The nose of our robotic mower touches fences, pots and table legs all day. Give it a soft strip that protects both sides of the meeting.

It goes on the plastic wall round the nose, 3 mm thick, between the wall's lower edge, which lies at 54 mm or lower, and a crease at 99 mm above the ground. At 76 mm height the wall runs in plan through these points, in mm back from the nose and out from the centre, the same on both sides: (0, 0), (3, 49), (10, 89), (24, 121), (48, 147), (83, 163), (128, 170), (175, 172), (215, 174). It leans back slightly toward the top.

The wall has eight 5 mm holes at 76 mm height: at 25 and 80 mm either side of the centre, bored straight back, and at 90 and 175 mm behind the nose, bored straight across.

The mower weighs 9 kg and arrives at 0.36 m/s. The body that carries the wall gives 5 mm on rubber posts before it meets a stop. Sun, frost and wet grass. 30,000 a year, fitted by hand.

Each touch brings only ½ × 9 kg × (0.36 m/s)² = 0.6 J. The ribs stand 2 mm proud, and alone they would stop it with 0.6 J / 2 mm = 300 N on average. With the body's 5 mm it is 0.6 J / 7 mm = 86 N at best. So a thin soft strip is enough against scratches and the first knock, but the posts must share the work. Drive a mower against a clay pot before the mould is cut. TPE stays rubbery and can be injection moulded with its fasteners in one shot, so nobody has to glue or screw it.

The strip follows the wall from 54.5 to 98 mm height. Four ribs run along it. The base is 1.5 mm thick and the ribs 3.5 mm, so a first touch meets narrow rubber that gives easily, and the strip still bends round the nose by hand. A plain frame, 9 mm wide along the strip and 6.9 mm square to its slant, closes the slanted ends.

Eight lugs push through the holes. Each has a 5 mm shank and a 6 mm bead behind the wall, and its tip tapers to 3.6 mm to find the hole. The bead starts 3.6 mm in. That leaves a little slack where the 3 mm wall is square to the lug, and none where it runs aslant.

The mould parts through the lugs, and a slide forms the ribs.

The part in CadQuery (millimetres):

```python
"""Bumper. The nose points to -x and z is up. The origin is on the ground on the centre line, 380 mm behind the nose as measured at 76 mm height.
The plinth is the wall that carries the bumper."""

import cadquery as cq

SIDES = (-1, 1)  # left, right
HULL_FOOT_Z, HULL_TOP_Z = 30, 217
HULL = [
    ((-383, 0), (-379, 0, 99), (-374, 0, 108), (-362, 0)),
    ((-380, 50), (-376, 49, 99), (-371, 48, 108), (-359, 47)),
    ((-372, 90), (-369, 88, 99), (-364, 86, 108), (-352, 82)),
    ((-358, 122), (-355, 120, 99), (-350, 116, 108), (-340, 109)),
    ((-334, 149), (-332, 146, 99), (-328, 141, 108), (-319, 130)),
    ((-298, 165), (-297, 162, 99), (-295, 156, 108), (-290, 145)),
    ((-252, 171), (-252, 169, 99), (-251, 163, 108), (-249, 153)),
    ((-205, 173), (-205, 171, 99), (-205, 165, 108), (-205, 157)),
    ((-165, 175), (-165, 173, 99), (-166, 166, 108), (-166, 159)),
    ((-137, 176.5), (-137, 174.5, 104), (-141, 166, 113), (-141, 160)),
    ((-118, 177.5), (-118, 175, 118), (-124, 166, 125), (-124, 160)),
    ((-106, 177.5), (-106, 175, 139), (-112, 165, 143), (-112, 161)),
    ((-94, 178), (-94, 175, 164), (-99, 164, 167), (-99, 161)),
    ((-78, 178), (-78, 174.5, 186), (-82, 163, 189), (-82, 161)),
    ((-55, 178), (-55, 174, 204), (-57, 162, 208), (-57, 161)),
]
BUMPER_Z, BUMPER_END_X, BUMPER_FRAME = (54.5, 98), (-164, -201), 9
BUMPER_RIBS, BUMPER_BASE, BUMPER_RIB = 4, 1.6, 3.6
BUMPER_LUG_Z, BUMPER_LUG_D, BUMPER_LUGS_Y, BUMPER_LUGS_X = 76, 5, (25, 80), (-290, -205)


def steps(first, last, count):
    return [first + (last - first) * k / (count - 1) for k in range(count)]


def runs(points):
    """Distance along a row of points."""
    out = [0.0]
    for a, b in zip(points, points[1:]):
        out.append(out[-1] + (b - a).Length)
    return out


def grown(points, by):
    """A closed clockwise polygon moved outward."""
    points = [cq.Vector(*p) for p in points]
    out = []
    for a, p, b in zip(points[-1:] + points[:-1], points, points[1:] + points[:1]):
        m, n = (cq.Vector(-d.y, d.x).normalized() for d in (p - a, b - p))
        moved = p + (m + n) * (by / (1 + m.dot(n)))
        out.append((moved.x, moved.y))
    return out


def hull_rails():
    rails = [
        [cq.Vector(*row[0], HULL_FOOT_Z) for row in HULL],
        [cq.Vector(*row[1]) for row in HULL],
        [cq.Vector(*row[2]) for row in HULL],
        [cq.Vector(*row[3], HULL_TOP_Z) for row in HULL],
    ]
    return [[cq.Vector(p.x, -p.y, p.z) for p in rail[:0:-1]] + rail for rail in rails]


def horseshoe(rail):
    """A rail round the nose, shut by a straight line behind."""
    return cq.Wire.assembleEdges([
        cq.Edge.makeSpline(rail, parameters=runs(hull_rails()[1])),
        cq.Edge.makeLine(rail[-1], rail[0]),
    ])


def plinth_ring(z, out):
    """The plinth's outline at the height z, moved outward."""
    foot, edge = hull_rails()[:2]
    ring = [a + (b - a) * ((z - HULL_FOOT_Z) / (HULL[0][1][2] - HULL_FOOT_Z)) for a, b in zip(foot, edge)]
    moved = grown([(p.x, p.y) for p in ring] + [(0, ring[-1].y), (0, ring[0].y)], out)[:len(ring)]
    return horseshoe([cq.Vector(*p, z) for p in moved])


def bumper_lugs():
    """Where the bumper's lugs pass the plinth: a plane on the wall's outside for each, looking outward."""
    ring, out = max(plinth_ring(BUMPER_LUG_Z, 0).Edges(), key=lambda e: e.Length()), []
    line = ring.positions(steps(0, 1, 600))
    for side in SIDES:
        for y in BUMPER_LUGS_Y:
            x = min(line, key=lambda q: abs(q.y - side * y)).x
            out.append(cq.Plane((x, side * y, BUMPER_LUG_Z), normal=(-1, 0, 0)))
        for x in BUMPER_LUGS_X:
            y = min((q for q in line if q.y * side > 0), key=lambda q: abs(q.x - x)).y
            out.append(cq.Plane((x, y, BUMPER_LUG_Z), normal=(0, side, 0)))
    return out


def bumper_ends(less):
    """All that lies ahead of the bumper's slanted ends."""
    (low, high), run = BUMPER_Z, (BUMPER_END_X[1] - BUMPER_END_X[0]) / (BUMPER_Z[1] - BUMPER_Z[0])
    return (
        cq.Workplane("XZ")
        .polyline([
            (-400, low - 5),
            (BUMPER_END_X[0] - 5 * run - less, low - 5),
            (BUMPER_END_X[1] + 5 * run - less, high + 5),
            (-400, high + 5),
        ])
        .close()
        .extrude(200, both=True)
    )


low, high = BUMPER_Z
pitch = (high - low + 3) / BUMPER_RIBS
rib = ((0, BUMPER_BASE), (1.5, BUMPER_RIB), (pitch - 5.5, BUMPER_RIB), (pitch - 3, BUMPER_BASE))
ribbed = cq.Solid.makeLoft([plinth_ring(low + k * pitch + z, out) for k in range(BUMPER_RIBS) for z, out in rib], True)
plain = cq.Solid.makeLoft([plinth_ring(z, BUMPER_RIB + 0.3) for z in (low + 0.3, high - 0.3)], True)
plinth = cq.Solid.makeLoft([plinth_ring(z, 0.1) for z in (low - 2, high + 2)], True)

frame = cq.Workplane(obj=plain).intersect(bumper_ends(0)).cut(bumper_ends(BUMPER_FRAME))
bumper = (
    cq.Workplane(obj=ribbed)
    .intersect(bumper_ends(BUMPER_FRAME / 2))
    .union(frame)
    .cut(cq.Workplane(obj=plinth))
)
for at in bumper_lugs():  # push-through lugs with a bead behind the wall
    lug = (
        cq.Workplane(cq.Plane(at.origin, at.xDir, at.yDir * -1))
        .polyline([
            (0, 1.2),
            (0, -7),
            (1.8, -7),
            (BUMPER_LUG_D / 2 + 0.5, -4),
            (BUMPER_LUG_D / 2, -3.6),
            (BUMPER_LUG_D / 2, 1.2),
        ])
        .close()
        .revolve(360, (0, 0), (0, 1))
    )
    bumper = bumper.union(lug)

result = bumper
```
